- Carries the light of a status lamp through the deck of a pool cleaner, as a strip that can be seen from the poolside.
- 40,000 a year.
- Datum: underside of the deck, on its centre line; nose to −y.
- Deck: 2.5 mm thick, with a tapering slot from y −12.45 to 16.15. The slot is 4.9 mm wide in front and 3.1 mm at the rear, with round rear corners and a bevel at the top.
- Lamp: a 3 mm LED at y −5, its tip 2.3 mm below the datum.
- The sealed neck that holds the lamp ends 2.0 mm below the datum and reaches back to y 2. Nothing may press on it.
- A soft pad ends at y −12.7, in front of the slot. Its opening in the deck runs back to y −12.1 and joins the slot, which therefore has no front wall.
- Chlorinated water, sun and fingers; no other load.

A strip 28.3 mm long has to glow from one small lamp near its front end. Clear polycarbonate carries the light that far and takes knocks; a UV-stabilised grade slows its yellowing in the sun. A smoked one would hide the lamp when it is off, but a tint that halves the light in 4.4 mm leaves only 4% of it after 21 mm. Injection moulding gives clean faces without polishing each piece.

The body follows the slot with 0.15 mm of play at the sides and rear, ends 0.4 mm from the pad in front, and stands 0.3 mm above the deck. Below the deck it widens to a flange of 9 x 28 mm. The flange stops the guide from being pulled out upward, gives the glue its area and catches light from the lamp.

The flange is 1.6 mm thick. That leaves 0.4 mm over the neck, so the guide never bears on the sealed part, and about 0.7 mm to the lamp's tip.

With a plain top and underside, only a patch over the lamp would glow. The two are parallel, so light that enters from below would leave at the top and not be led along the strip. Through 4.4 mm of polycarbonate it moves sideways by 3.6 mm at most in air and 6.8 mm under water, and the rear end is 21 mm from the lamp. So a V-notch crosses the top at y −5, 3 mm wide and 1.5 mm deep. Its 45° flanks are silvered, to turn the light both ways under water too, and lacquered against chlorine and fingers. The underside is matt, to let the light out along the strip, but left clear for 4 mm over the lamp. The silvered notch also hides the lamp, as a dark bar 3 mm long in the strip.

CAD program (build123d, mm):

```python
"""Light guide."""

from build123d import *

DECK_T = 2.5
GUIDE = [(2.3, -12.3), (1.4, 16)]
LAMP_Y, NOTCH_H = -5, 1.5


def inset(line, by, up=0.0, z=None, like=None):
    """A line moved inward in plan, and up or to the height z."""
    like, out = like or line, []
    for k, p in enumerate(line):
        a, b = (Vector(u.Y - v.Y, v.X - u.X).normalized() for u, v in ((like[k - 1], like[k]), (like[k], like[(k + 1) % len(line)])))
        q = p + (a + b) * (by / (1 + a.dot(b)))
        out.append(Vector(q.X, q.Y, p.Z + up if z is None else z))
    return out


def mirrored(half):
    return half + [(-x, y) for x, y in half[::-1]]


def shape(points, r=0, grow=0, at=Plane.XY):
    """A polygon with rounded corners (one radius, or one for each), grown or shrunk all round."""
    points = [(p.X, p.Y) for p in inset([Vector(p) for p in points], -grow)]
    with BuildSketch(at) as sketch:
        Polygon(*points, align=None)
        for corner, radius in zip(points, r if isinstance(r, list) else [r] * len(points)):
            if radius:
                fillet(sketch.vertices().sort_by_distance(corner)[0], radius)
    return sketch.sketch


with BuildPart() as guide:
    extrude(shape(mirrored(GUIDE), [0, 1.25, 1.25, 0]), DECK_T + 0.3)
    with Locations((0, 4, -0.8)):  # flange; its underside is matt, but clear for 4 mm over the lamp
        Box(9, 28, 1.6)
    tip = DECK_T + 0.3 - NOTCH_H  # of the silvered notch that turns the lamp's light both ways along the strip
    extrude(shape([(LAMP_Y - 3, tip + 3), (LAMP_Y, tip), (LAMP_Y + 3, tip + 3)], at=Plane.YZ), 3, both=True, mode=Mode.SUBTRACT)

result = guide.part
```
